The sloping front of a laboratory instrument's console needs closing, and the closure carries a 5 inch touch display and its frame. It fits flush in the mouth of a folded cover of 1.5 mm steel, 247 mm wide inside, with top shoulders of 20 mm outer radius. The mouth rises upright for 13 mm from the bottom edge, then leans back 33° from the vertical up to 106 mm height.

Measured from the middle of the slope, the display's body is 121 × 76 mm and passes through. Its circuit board lies 6 mm behind the outer face, with M3 screws on a 136 × 66 mm rectangle. A 200 × 98 mm frame covers the front and takes M3 screws from behind on 170 × 70 mm. Fingers press the screen with up to 20 N. It is painted as one piece with the cover. 300 are needed a year.

The panel has to vanish into the cover, so it is the same 1.5 mm steel, DC01, which welds to the cover and takes the same powder coat. Laser cutting and one 33° bend make it without tooling.

Its outline follows the cover's inside. Cut on a slope, the round shoulders become ellipses, so the top corners are drawn as ellipses and the seam stays narrow enough to weld and dress. The short lip below the bend fills the upright part of the mouth and stiffens the lower edge.

The opening is 124 × 79 mm, which leaves 1.5 mm round the display for its position and the paint. The 200 × 98 mm frame hides that gap. Four 4.2 mm holes take pressed-in standoffs, so the finger's 20 N goes through them into the sheet. Their edges lie 3.9 mm from the opening. Four 3.4 mm holes pass the frame's screws.

The model, in FreeCAD:

```python
"""Front panel. Stands flush in the cover's mouth; the seam is TIG welded and dressed."""

import FreeCAD as App
import Part
from FreeCAD import Vector
from math import cos, pi, radians, tan

CLEAR = {3: 3.4, 4: 4.5, 5: 5.5}  # clearance holes
CLINCH = {3: 4.2, 4: 5.4, 5: 6.4}  # holes for clinch nuts and standoffs
SHEET, BEND_R = 1.5, 1.5
WIDTH = 250
HEIGHT = 106
SHOULDER_R = 20
LIP = 13
LEAN = 33
BEZEL_SCREWS = (170, 70)
DISPLAY = (121, 76)
DISPLAY_PLAY = 1.5
DISPLAY_SCREWS = (136, 66)
FOLD = SHEET + BEND_R
SLOPE = (HEIGHT - LIP) / cos(radians(LEAN))
INNER = WIDTH - 2 * SHEET
DISPLAY_CUT = tuple(size + 2 * DISPLAY_PLAY for size in DISPLAY)
FACE = App.Placement(Vector(0, 0, LIP), App.Rotation(Vector(1, 0, 0), 90 - LEAN)) * App.Placement(
    Vector(0, SLOPE / 2, 0), App.Rotation()
)  # middle of the sloping front


def corners(w, h):
    return [(i * w / 2, j * h / 2) for i in (-1, 1) for j in (-1, 1)]


c = cos(radians(LEAN))
setback = FOLD * tan(radians(LEAN / 2))
across, along = SHOULDER_R - SHEET, SHOULDER_R / c - SHEET * c  # the shoulders, cut on the slope
shoulder = SLOPE / 2 - SHOULDER_R / c

bottom, top = setback - SLOPE / 2, shoulder + along
side = INNER / 2
flat = side - across


def shoulder_arc(i):
    """Quarter ellipse between the top edge and the left (-1) or right (1) side."""
    ellipse = Part.Ellipse(Vector(i * flat, top, 0), Vector(i * side, shoulder, 0), Vector(i * flat, shoulder, 0))
    return Part.ArcOfEllipse(ellipse, 0, pi / 2).toShape()


outline = Part.Wire([
    Part.makeLine(Vector(-side, bottom, 0), Vector(side, bottom, 0)),
    Part.makeLine(Vector(side, bottom, 0), Vector(side, shoulder, 0)),
    shoulder_arc(1),
    Part.makeLine(Vector(flat, top, 0), Vector(-flat, top, 0)),
    shoulder_arc(-1),
    Part.makeLine(Vector(-side, shoulder, 0), Vector(-side, bottom, 0)),
])
front = Part.Face(outline).extrude(Vector(0, 0, -SHEET))

w, h = DISPLAY_CUT
cuts = [Part.makeBox(w, h, SHEET, Vector(-w / 2, -h / 2, -SHEET))]
for x, y in corners(*BEZEL_SCREWS):
    cuts.append(Part.makeCylinder(CLEAR[3] / 2, SHEET, Vector(x, y, -SHEET)))
for x, y in corners(*DISPLAY_SCREWS):
    cuts.append(Part.makeCylinder(CLINCH[3] / 2, SHEET, Vector(x, y, -SHEET)))
front = front.cut(cuts)
front.Placement = FACE

lip = Part.makeBox(INNER, SHEET, LIP - setback, Vector(-INNER / 2, 0, 0))
lip_end = Part.makePlane(INNER, SHEET, Vector(-INNER / 2, 0, LIP - setback))
bend = lip_end.revolve(Vector(0, FOLD, LIP - setback), Vector(-1, 0, 0), LEAN)

result = front.fuse([bend, lip]).removeSplitter()
Part.show(result)
```
